- Holds the height-setting screw on top of a 500 kN jack. The screw is turned by hand, unloaded, and then carries the full load at any height.
- Datum: top face of the beam it sits in, z up.
- Beam: alloy steel, plain 70 mm bore, 90 mm deep, with 100 mm clear across on top.
- Screw: M56 × 4, 106 mm from the underside of its 80 mm collar to its end, with 8 mm of thread relief under the collar. The collar rests on this part when screwed in, at most 15 mm above the beam.
- A 66 mm plate on the screw's end stops against this part's lower end. At least 45 mm of travel is needed.
- It must not turn or lift out with the screw.
- Greased, rain and grit; 200 a year.

Length is a trade between thread and travel, because the end plate stops the screw at 106 mm less the nut's length. At 56 mm the travel is 50 mm. With the screw's collar just lifted, the relief leaves 48 mm of thread to carry the load: 500 kN over half of π × 53.4 × 48 mm is 124 MPa in shear.

The load must not hang on the press fit, so a collar 92 mm across and 12 mm thick sits on the beam. It bears on 2,800 mm², 179 MPa, and its root shears at 500 kN/(π × 70 × 12) = 189 MPa. Both call for quenched and tempered 42CrMo4.

The body is 0.05 mm larger than the bore, which keeps it from turning or lifting with the screw. A 3 mm lead at its foot starts it straight. It is turned, bored and threaded from hollow bar, which saves drilling out a 50 mm core, then blackened.

The model, in CadQuery:

```python
"""Saddle nut. z = 0 is the top of its collar, 12 above the beam's top face."""

import cadquery as cq

NUT_D, NUT_COLLAR_D, NUT_COLLAR_H, NUT_TIGHT = 70, 92, 12, 0.05
SADDLE_M = 56
SADDLE_THREAD_L = 106
SADDLE_TRAVEL = 50
NUT_L = SADDLE_THREAD_L - SADDLE_TRAVEL

NUT_R = (NUT_D + NUT_TIGHT) / 2
SADDLE_NUT = [(SADDLE_M / 2, -NUT_L), (NUT_R - 1, -NUT_L), (NUT_R, 3 - NUT_L), (NUT_R, -NUT_COLLAR_H), (NUT_COLLAR_D / 2, -NUT_COLLAR_H),
              (NUT_COLLAR_D / 2, -0.5), (NUT_COLLAR_D / 2 - 0.5, 0), (SADDLE_M / 2, 0)]

result = cq.Workplane("XZ").polyline(SADDLE_NUT).close().revolve(360, (0, 0, 0), (0, 1, 0))
```
